A crossbar with two suction pads hangs under a steel saddle plate at the end of a crane arm. Four of these pieces, in two pairs, hold it.

- Saddle: 10 mm steel; the pieces are welded to its underside.
- Crossbar: tube 80 wide and 60 high, its top against the saddle. Each pair stands 81 apart, astride it.
- One M12 bolt per pair passes through the crossbar's middle, 30 below the saddle, and works as a pin.
- Nothing may reach below the crossbar's underside, because boards and pads lie there.
- Payload 500 kg plus about 55 kg of bar and pads. Boards are not always gripped in the middle, so one pair may carry it all.
- Needed: 100 a year.

If one pair takes everything, each tab carries 555 x 9.81 / 2 = 2.7 kN. I use 8 mm S355, 40 wide, with a 13.5 hole for the M12 bolt. Beside the hole 26.5 x 8 = 212 mm² is left, so the stress is 13 MPa. The size comes from a sound weld and enough edge round the hole, not from strength.

The tab is 50 long. That leaves 13 of steel under the hole and ends 10 above the crossbar's underside, clear of the boards. The lower corners have a radius of 12, so they don't catch hoses or hands; the top edge is straight for the weld.

All four are the same flat piece, laser-cut and tumbled, then painted with the yoke.

The model, in FreeCAD:

```python
"""Yoke tab."""

import FreeCAD as App
import Part
from FreeCAD import Vector

CLEAR = {3: 3.4, 4: 4.5, 5: 5.5, 6: 6.6, 8: 9, 10: 11, 12: 13.5, 16: 17.5}  # ISO 273, medium
CROSSBAR_H = 60
YOKE_T = 8
TAB_W = 40
TAB_H = 50
CORNER_R = 12

tab = Part.makeBox(TAB_W, TAB_H, YOKE_T, Vector(-TAB_W / 2, -TAB_H, 0))
corners = [
    e for e in tab.Edges
    if abs(e.CenterOfMass.y + TAB_H) < 1e-6 and abs(e.CenterOfMass.z - YOKE_T / 2) < 1e-6
]
tab = tab.makeFillet(CORNER_R, corners)

hole = Part.makeCylinder(CLEAR[12] / 2, YOKE_T + 2, Vector(0, -CROSSBAR_H / 2, -1))
result = tab.cut(hole)

Part.show(result)
```
